Give a robot vacuum's roller its soft blades. They beat dust out of carpet and wipe hard floors at 1,100 rpm.

Your part sits on a finished ABS core, 142 mm long. Sizes are from its axis and its middle. Four channels run along the core, 90° apart, each twisted by 80° over the length, like a left-hand thread. A channel's floor is at 11 mm radius and spans 15°; its mouth is at 12.2 mm and spans 32°. At both ends, from 69 to 71 mm, the core is a plain neck of 10.4 mm radius.

The floor lies 20 mm below the axis, and the tunnel round the roller has a radius of 22.5 mm. Two fixed guard wires, 1 mm thick, cross at 25 mm to each side of the middle and must pass freely. Hair pulls at every edge, and nothing may peel off during the roller's life.

Four separate strips would each have two loose ends for hair to lift. I mould all four blades in one shot of TPE over the core, joined by a band round each neck. The bands reach from 10.4 to 13 mm radius and are 2 mm long, so no blade's foot has a loose end. Each foot fills its channel and bonds there.

The blades reach a radius of 21 mm, so they press 1 mm on a hard floor and keep 1.5 mm to the tunnel. They taper from 2.4 mm at the root to 1 mm at the tip: the tip bends easily and the root stays upright.

At 25 mm to each side, notches cut the blades down to 13.5 mm radius. They are 3.2 mm wide at the bottom and 3.7 mm at the blade's tip, so a wire has more than 1 mm on each side.

Moulding over the core also saves threading twisted strips into place by hand.

CAD program (build123d, mm):

```python
"""Flap."""

import math
from functools import cache
from build123d import *

CUT = Mode.SUBTRACT
SIDES = (1, -1)  # left, right
ROLLER_HALF = 71
CORE_R = 11
ROWS = 4
TWIST = 80
RIDGE = 1.2
CHANNEL = (7.5, 16)  # half angles of the flap's channel at its floor and at its mouth
FLAP_R, FLAP_T = 21, (2.4, 1)  # thickness at root and tip
BAND_R, BAND_L = (10.4, 13), 2  # the rubber bands that join the flaps round both ends of the core
WIRE_X = 25


def polar(r, angle, at=(0, 0)):
    return (at[0] + r * math.cos(math.radians(angle)), at[1] + r * math.sin(math.radians(angle)))


def outline(points, r=0):
    """A polygon with corners of radius r; a third number gives a corner a radius of its own."""
    with BuildSketch() as sketch:
        Polygon(*[p[:2] for p in points], align=None)
        for p in points:
            if radius := (p[2] if len(p) > 2 else r):
                fillet(sketch.vertices().sort_by_distance((p[0], p[1], 0))[0], radius)
    return sketch.face()


def turned(profile, at=(0, 0), arc=360, start=0):
    """A profile of (radius, height) revolved about an upright axis."""
    return Pos(at[0], at[1]) * Rot(0, 0, start) * Solid.revolve(Plane.XZ * outline(profile), arc, Axis.Z)


def spot(place, x=0, y=0, z=0):
    return tuple((place * Pos(x, y, z)).position)


def twisted(face, z0, z1):
    """A section drawn along the roller with its twist; the section is given as it lies in the middle."""
    rate = -TWIST / (2 * ROLLER_HALF)
    return Solid.extrude_linear_with_rotation(Pos(0, 0, z0) * Rot(0, 0, rate * z0) * face, (0, 0, z0), (0, 0, z1 - z0), rate * (z1 - z0))


BLADE_HALF = ROLLER_HALF - BAND_L


def core_row(a):
    """A quarter of the core's section: the flap's channel between a narrow ridge and a wide one."""
    floor, mouth = CHANNEL
    steps = [(CORE_R, -29), (CORE_R + RIDGE, -20), (CORE_R + RIDGE, -mouth), (CORE_R, -floor), (CORE_R, floor), (CORE_R + RIDGE, mouth), (CORE_R + RIDGE, 37), (CORE_R, 46)]
    return [polar(r, a + b) for r, b in steps]


def blade(a):
    """The free side of a flap's section, from one lip of its channel to the other."""
    half = [(CORE_R + RIDGE + 0.3, FLAP_T[0] / 2), (FLAP_R, FLAP_T[1] / 2)]
    return [spot(Rot(0, 0, a), x, y)[:2] for x, y in [(x, -y) for x, y in half] + half[::-1]]


def bands(bore):
    return [turned([(bore, s * BLADE_HALF), (BAND_R[1], s * BLADE_HALF), (BAND_R[1], s * ROLLER_HALF), (bore, s * ROLLER_HALF)]) for s in SIDES]


def wire_notches():
    return [turned([(13.5, s * WIRE_X - 1.6), (25, s * WIRE_X - 2), (25, s * WIRE_X + 2), (13.5, s * WIRE_X + 1.6)], start=45) for s in SIDES]


@cache
def make_flap():
    """All four blades and both bands are moulded over the core in one shot; each blade's foot fills its channel."""
    with BuildPart() as flap:
        add(bands(BAND_R[0]))
        add([twisted(outline(blade(a) + core_row(a)[5:1:-1]), -BLADE_HALF, BLADE_HALF) for a in range(0, 360, 360 // ROWS)])
        add(wire_notches(), mode=CUT)  # pass the guard's wires
    return flap.part


result = make_flap()
```
